Between the front and back covers of a small humanoid robot a strip of the torso's side wall stays open at each shoulder. We need a filler for it that also catches the arm in a fall. Origin: the shoulder axis on the wall's outer face; y fore and aft, z up, mm.
1. A 20 mm disc turns on the axis.
2. The arm's flat bracket, 54 x 22, turns with the disc, 5.3 off the wall. It must turn freely, yet be stopped early when a sideways fall tilts it; allow 200 N.
3. Screw heads, 4 across and 1.6 high, stand on the wall at (±7, -20) and (0, -27).
4. The wall, 1.2 thick, offers one clear M2 hole at (0, 14.5), reached from inside.
5. The covers' edges are at y ±11 and give way to a radius of 13.8 round the axis. The wall starts at z -29.5; stay below z 20.
6. 1,000 a year.

The filler has to be thick rather than strong: 4 mm leaves 1.3 mm to the turning bracket. I cut it from 4 mm acrylic, which needs no tool and weighs less than half as much as aluminium of that thickness.

The strip is 21.4 mm wide, 0.3 mm clear of each cover. Round the disc it swells to a 27 mm ring with a 21 mm window, so 3 mm of wall remains. A tilted bracket presses on only part of it, but even on a tenth of the ring's 226 mm², 200 N is 9 MPa.

The wall's screw heads do the locating. They sit in 4.5 mm holes and keep the strip from turning, so one screw is enough. The lowest hole would leave only 0.25 mm to the edge, so it is opened into a slot. The fixing hole is tapped M2; a 5 mm screw through the wall reaches 3.8 mm in and stays below the surface. Holes near the edges are drilled.

The model, in CadQuery:

```python
"""Shoulder brace. It lies flat, with the wall's outer face at z = 0. Its x is the brief's y; its y is the brief's z plus 71, so the shoulder axis is at (0, SHOULDER_Z)."""

import cadquery as cq

M2 = 2
DRIVEN_HOLES = [(20, -7), (20, 7), (27, 0)]
HORN_D = 20
SHOULDER_Z = 71
SIDE_BOTTOM = 41.5
BRACE_T, BRACE_W, BRACE_TOP = 4, 21.4, 90  # the clear plate between the covers
BRACE_WINDOW, BRACE_RING = HORN_D + 1, HORN_D + 7  # the ring round the disc is wider than the plate and the covers give way to it
BRACE_SCREW_Z, HEAD_HOLE = 85.5, 4.5  # its own screw comes from inside; it is clocked by the heads of the wall's screws


def hanging(points):
    """Turns points given as (down from the shoulder axis, across) into (across, up)."""
    return [(b, -a) for a, b in points]


SHOULDER_SCREWS = [(y, SHOULDER_Z + z) for y, z in hanging(DRIVEN_HOLES)]

*pair, (_, lowest) = SHOULDER_SCREWS
ring = cq.Workplane("XY", origin=(0, SHOULDER_Z, 0)).circle(BRACE_RING / 2).extrude(BRACE_T)
brace = (
    cq.Workplane("XY")
    .box(BRACE_W, BRACE_TOP - SIDE_BOTTOM, BRACE_T, centered=(True, False, False))
    .translate((0, SIDE_BOTTOM, 0))
    .edges("|Z")
    .fillet(1)
    .union(ring)
    .faces(">Z")
    .workplane(origin=(0, 0, 0))
    .pushPoints([(0, SHOULDER_Z)])
    .hole(BRACE_WINDOW)
    .pushPoints([(0, SIDE_BOTTOM)])
    .slot2D(2 * (lowest - SIDE_BOTTOM) + HEAD_HOLE, HEAD_HOLE, 90)
    .cutThruAll()
    .pushPoints(pair)
    .hole(HEAD_HOLE)
    .pushPoints([(0, BRACE_SCREW_Z)])
    .hole(M2)  # tapped
)

result = brace
```
